Two of these bars lie side by side across the middle of a robot tool's frame and carry it on the robot's adapter plate. 500 a year are needed.

Measured from the middle of the bar's underside, y along the bar:

- Rails face both ends, 180 mm apart.
- The adapter lies under the bar and holds it with M5 screws at y = ±50. On one bar's centre line it has two 4 mm pins at y = -38 and 30, standing 12 mm high. They must place the frame within 0.1 mm at the pins.
- Brackets and a vacuum block are fixed to the sides and top with M5 nuts, at places that may change. The nuts are 13 mm wide and 4.5 mm thick, with a 7 mm rib 1.5 mm high; their two long edges away from the rib are bevelled by 2.5 mm at 45°.
- The second bar is 5 mm away.
- Together the bars take 130 N sideways, 105 mm from the robot's face.

Fixings on several faces, at places not yet known, call for a slot along every side. An extruded section gives all four at once, so the bar is 25 mm square 6063 profile, sawn to 180 mm and anodised.

Each slot is 7.5 mm wide at its mouth, for the nut's 7 mm rib, and 14 mm wide behind 2 mm lips, for its 13 mm body. A 5 mm core hole runs through the middle.

The pins need a closer fit than a slot gives. Two holes are drilled and reamed to 4.07 mm in one jig, from the floor of the lower slot into the core hole. The web there is 2.3 mm thick, and the pins, which stand 12 mm high, pass through it and end in the core. A countersink leads them in. Both bars get the holes, so there is only one piece to stock, though the pins enter only one.

The model, in CadQuery:

```python
"""Middle bar. The origin is in the middle of the bar, 12.5 above its underside."""

import cadquery as cq

PROFILE, PROFILE_R = 25, 1.5
SLOT_W, LIP_T = 7.5, 2
ROOM_W, ROOM_DEPTH, SLOT_DEPTH, FLOOR_W = 14, 4.2, 7.7, 7
CORE_D, SLOT_R = 5, 0.4
BAR_L = 180
LOCATOR_D = 4
LOCATOR_PLAY = 0.07
LOCATOR_SINK = 5
LOCATOR_Y = (-38, 30)


def slot_section():
    face = PROFILE / 2
    side = [(SLOT_W / 2, face + 1), (SLOT_W / 2, face - LIP_T), (ROOM_W / 2, face - LIP_T),
            (ROOM_W / 2, face - ROOM_DEPTH), (FLOOR_W / 2, face - SLOT_DEPTH)]
    return cq.Workplane("XZ").polyline([*[(-x, y) for x, y in side], *side[::-1]]).close()


def is_lip_edge(edge):
    c = edge.Center()
    return abs(min(abs(c.x), abs(c.z)) - SLOT_W / 2) < 0.01


LOCATOR_PLANE = cq.Plane(origin=(0, 0, SLOT_DEPTH - PROFILE / 2), xDir=(-1, 0, 0), normal=(0, 0, -1))

bar = cq.Workplane("XY").box(PROFILE, BAR_L, PROFILE).edges("|Y").fillet(PROFILE_R)

slot = slot_section().extrude(BAR_L / 2, both=True)
for i in range(4):
    bar = bar.cut(slot.rotate((0, 0, 0), (0, 1, 0), 90 * i))

bar = bar.edges("|Y").filter(is_lip_edge).fillet(SLOT_R)
bar = bar.faces("<Y").workplane(centerOption="CenterOfBoundBox").hole(CORE_D)

# from the floor of the lower slot into the core hole
bar = (
    bar.copyWorkplane(cq.Workplane(LOCATOR_PLANE))
    .pushPoints([(0, y) for y in LOCATOR_Y])
    .cskHole(LOCATOR_D + LOCATOR_PLAY, LOCATOR_SINK, 90, depth=PROFILE / 2 - SLOT_DEPTH)
)

result = bar
```
